This link joins elbow and wrist of a robot arm. Datum: z runs along the roll axis from the elbow's axis; the wrist's pitch axis lies along x at z = 495.

- Joint output faces: roll at z = 142, facing +z; pitch at x = 82, facing +x. Each has eight M3 screws on a 34 mm circle, a pilot 23 across and 3 high, and a 4 mm dowel at radius 17, midway between two screws.
- Fixed parts round the roll joint: a ring 91 across to z = 121, a flange 74 across with screw heads to z = 130. Round the pitch joint: a ring 80 across to x = 67, screw heads on a 64 circle to x = 70.
- The wrist housing, reaching x = 57, swings within 130 mm of the pitch axis.
- Bending up to 107 N m, twist 36.
- A cable runs inside; joint screws stay reachable.
- Covers available: 78 across, three M3 on a 64 circle.
- 400 a year.

The wrist swings in line with the roll axis, so the link has to step aside. It starts as a round foot, 91 mm across, bends out and runs past the wrist from about x = 66 to 119. It ends in a hub on the pitch joint.

A hollow, bent shape with a cable inside is a casting. At 400 a year a sand mould with one core pays where a die would not. A356 pours well at a 4.5 mm wall.

Strength is no issue. The slimmest part, about 49 x 68 mm, would see 107,000 / 8,460 = 13 MPa under the full moment.

Two openings, each 54 mm wide, support the core and let a key reach the screws on their 34 mm circles. One is in the hub's end. The other is at the bend, tilted 21°, above the foot. The 78 mm covers close both.

The joint faces are milled, with 7 mm of metal under the screws. Foot and hub start 0.5 mm from the rings.

The part in CadQuery (millimetres):

```python
"""Forearm."""

import math
import cadquery as cq

FOREARM = 495
OUTPUT_FLANGE = 3
LINK_WALL = 7
CLEAR = {2.5: 2.7, 3: 3.4, 4: 4.5, 5: 5.5, 6: 6.6, 8: 9}
PITCH = {2.5: 0.45, 3: 0.5, 4: 0.7, 5: 0.8, 6: 1, 8: 1.25}


class SIZE_14:
    """A joint size, with the places along its axis worked out from its reducer, motor and bearing."""

    flange, flange_t = 74, 7
    circle, screw = 64, 3
    out_z, shaft = 19, 18
    out_circle, out_screws, out_screw = 34, 8, 3
    dowel = (4, 12, 4)
    link_face = out_z + OUTPUT_FLANGE
    pilot = shaft + 5
    dowel_at = out_circle / 2, 180 / out_screws  # radius and angle: midway between two screws
    skirt_r = circle / 2 + screw + 0.5


CAST_WALL = 4.5
ELBOW_AXIAL_SEAT = 120
WRIST_SIDE_SEAT = 60
ROLL_RING = 91
WRIST_RING = 80
ROLL_RING_SPAN = (-10, 1)
RING_GAP = 0.5


class WRIST_HUB:
    j = SIZE_14
    seat = WRIST_SIDE_SEAT
    r = WRIST_RING / 2
    end_r = 39.5
    end = 122
    cap_r = 39


CAP_SCREW_IN = 7
CAP_LAND = 12
LIP_DEEP = 11
FOOT_R, BEND_AT, BEND_TILT = ROLL_RING / 2, (2, 243), 21
FOREARM_ROWS = ((30, 160, -15, 205, 26), (56, 180, 10, 232, 36), (86, 222, 40, 262, 38), (109, 285, 57, 310, 36), (119, 358, 66, 368, 34), (118, 430, 69, 432, 34), (113, 495, 73, 495, 35))
FULLNESS = 2.3  # between an ellipse and a rounded square


def polar(r, angle):
    return r * math.cos(math.radians(angle)), r * math.sin(math.radians(angle))


def bolt_circle(d, count, start=0):
    return [polar(d / 2, start + k * 360 / count) for k in range(count)]


def pos(x, y, z):
    return cq.Location((x, y, z))


def at(place):
    return cq.Workplane(cq.Plane(place))


def placed(piece, place):
    return cq.Workplane(obj=piece.val().moved(place))


def spun(profile):
    """A turned piece, from points (radius, z)."""
    return cq.Workplane("XZ").polyline(profile).close().revolve(360, (0, 0, 0), (0, 1, 0))


def drill_depth(d, depth):
    return depth + 2.5 * PITCH[d]


def tapped(d, depth):
    """A blind thread going down from z = 0, with the tap drill's run-out and point."""
    core = round((d - PITCH[d]) * 20) / 40
    return spun([(0, 0), (d / 2, 0), (d / 2, -depth), (core, -depth), (core, -drill_depth(d, depth)), (0, -drill_depth(d, depth) - core * math.tan(math.radians(20)))])


def closed_curve(points):
    """A smooth ring through the points, in four quarters, so that a loft can't twist."""
    n, ring = len(points) // 4, points + points[:1]
    ways = [(ring[(k * n + 1) % len(points)] - points[k * n - 1]) * 0.505 for k in range(4)]
    return cq.Wire.assembleEdges([
        cq.Edge.makeSpline(ring[k * n:k * n + n + 1], tangents=[ways[k], ways[(k + 1) % 4]], parameters=list(range(n + 1)), scale=False)
        for k in range(4)
    ])


def flowing(rows, wall=0, fullness=2):
    """A smooth solid through oval sections that stand square to the xz plane; with a wall, the room inside it."""
    wires = []
    for k, row in enumerate(rows):
        a, b = cq.Vector(row[0], 0, row[1]), cq.Vector(row[2], 0, row[3])
        across, last, following = (b - a).normalized(), rows[max(k - 1, 0)], rows[min(k + 1, len(rows) - 1)]
        slant = [max(across.cross(cq.Vector(following[i] - last[i], 0, following[i + 1] - last[i + 1]).normalized()).Length, 0.6) for i in (0, 2)]
        a, b = a + across * (wall / slant[0]), b - across * (wall / slant[1])
        middle, half = (a + b) * 0.5, (a - b) * 0.5
        points = []
        for c, s in bolt_circle(2, 24):
            swell = (abs(c) ** fullness + abs(s) ** fullness) ** (-1 / fullness)
            points.append(middle + half * (c * swell) + cq.Vector(0, (row[4] - wall) * s * swell, 0))
        wires.append(closed_curve(points))
    return cq.Workplane(obj=cq.Solid.makeLoft(wires))


def cap_screws(r):
    return bolt_circle(2 * (r - CAP_SCREW_IN), 3, 90)


def hub_place(hub, z):
    return cq.Location((hub.seat, 0, z), (0, 90, 0))


def skirt(j):
    return j.flange_t + RING_GAP


def hub_body(hub):
    start, end = skirt(hub.j), hub.end - hub.seat
    # the side leaves the skirt square to it and leans in to the end
    lean, high = hub.r - hub.end_r, end - start
    radius = (lean**2 + high**2) / (2 * lean)
    x, z = polar(radius, math.degrees(math.asin(high / radius)) / 2)
    return (
        cq.Workplane("XZ")
        .moveTo(hub.end_r, end)
        .lineTo(0, end)
        .lineTo(0, start)
        .lineTo(hub.r, start)
        .threePointArc((hub.r - radius + x, start + z), (hub.end_r, end))
        .close()
        .revolve(360, (0, 0, 0), (0, 1, 0))
    )


def hub_room(hub):
    floor, end, mouth = hub.j.link_face + LINK_WALL, hub.end - hub.seat, hub.cap_r - CAP_LAND
    return spun([(0, floor), (hub.r - CAST_WALL - 1.5, floor), (hub.end_r - CAST_WALL + 0.5, end - LIP_DEEP), (mouth, end - LIP_DEEP), (mouth, end + 20), (0, end + 20)])


def link_seat(j, start, r):
    """What is machined out of a link where it sits on a joint: room for the flange screws, the face and the pilot."""
    return spun([(0, start - 1), (r, start - 1), (r, j.link_face), (j.pilot / 2 + 0.5, j.link_face), (j.pilot / 2, j.link_face + 0.5), (j.pilot / 2, j.link_face + LINK_WALL + 1), (0, j.link_face + LINK_WALL + 1)])


def link_room(tube, hub, place):
    return (
        tube
        .cut(at(place).circle(hub.j.skirt_r + CAST_WALL).extrude(hub.j.link_face + LINK_WALL))
        .union(placed(hub_room(hub), place))
    )


HUB_PLACE = hub_place(WRIST_HUB, FOREARM)
HUB_END = HUB_PLACE * pos(0, 0, WRIST_HUB.end - WRIST_HUB.seat)
FOOT_PLACE, FOOT_START, FOOT_SKIRT_R = pos(0, 0, ELBOW_AXIAL_SEAT), ROLL_RING_SPAN[1] + RING_GAP, SIZE_14.flange / 2 + 1.5
BEND = cq.Location((BEND_AT[0], 0, BEND_AT[1]), (0, -BEND_TILT, 0))


def forearm_body():
    # the rim falls away round the cap
    rim = spun([(0, 0), (WRIST_HUB.cap_r, 0), (WRIST_HUB.cap_r + 36, -9), (WRIST_HUB.cap_r + 36, 100), (0, 100)])
    return (
        at(FOOT_PLACE * pos(0, 0, FOOT_START)).circle(FOOT_R).extrude(170)
        .cut(placed(rim, BEND))
        .union(flowing(FOREARM_ROWS, 0, FULLNESS))
        .union(placed(hub_body(WRIST_HUB), HUB_PLACE))
    )


def forearm_room():
    floor = ELBOW_AXIAL_SEAT + SIZE_14.link_face + LINK_WALL
    lip = BEND * pos(0, 0, -LIP_DEEP)
    return (
        at(pos(0, 0, floor)).circle(FOOT_R - CAST_WALL).extrude(130)
        .cut(at(lip).box(200, 200, 100, centered=(True, True, False)))
        .union(link_room(flowing(FOREARM_ROWS, CAST_WALL, FULLNESS), WRIST_HUB, HUB_PLACE))
        .cut(at(lip).circle(WRIST_HUB.cap_r + 3).extrude(40))
        .union(at(lip).circle(WRIST_HUB.cap_r - CAP_LAND).extrude(LIP_DEEP + 20))
    )


seats = [(SIZE_14, FOOT_PLACE, FOOT_START, FOOT_SKIRT_R), (WRIST_HUB.j, HUB_PLACE, skirt(WRIST_HUB.j), WRIST_HUB.j.skirt_r)]
lids = [(BEND, WRIST_HUB.cap_r), (HUB_END, WRIST_HUB.cap_r)]

casting = forearm_body().cut(forearm_room())

for j, place, start, r in seats:
    face = place * pos(0, 0, j.link_face)
    casting = (
        casting
        .cut(placed(link_seat(j, start, r), place))
        .cut(at(face).pushPoints(bolt_circle(j.out_circle, j.out_screws)).circle(CLEAR[j.out_screw] / 2).extrude(LINK_WALL + 0.5))
        .cut(at(face).pushPoints([polar(*j.dowel_at)]).circle(j.dowel[0] / 2).extrude(LINK_WALL + 0.5))
    )

# where the cutter runs out round the two faces
casting = (
    casting
    .cut(at(HUB_PLACE * pos(0, 0, skirt(WRIST_HUB.j))).circle(WRIST_HUB.r + 1).extrude(-10))
    .cut(at(HUB_END).circle(WRIST_HUB.end_r + 1).extrude(10))
    .cut(at(BEND).circle(WRIST_HUB.cap_r + 1).extrude(30))
)

for place, r in lids:
    for x, y in cap_screws(r):
        casting = casting.cut(placed(tapped(3, 7), place * pos(x, y, 0)))

result = casting
```
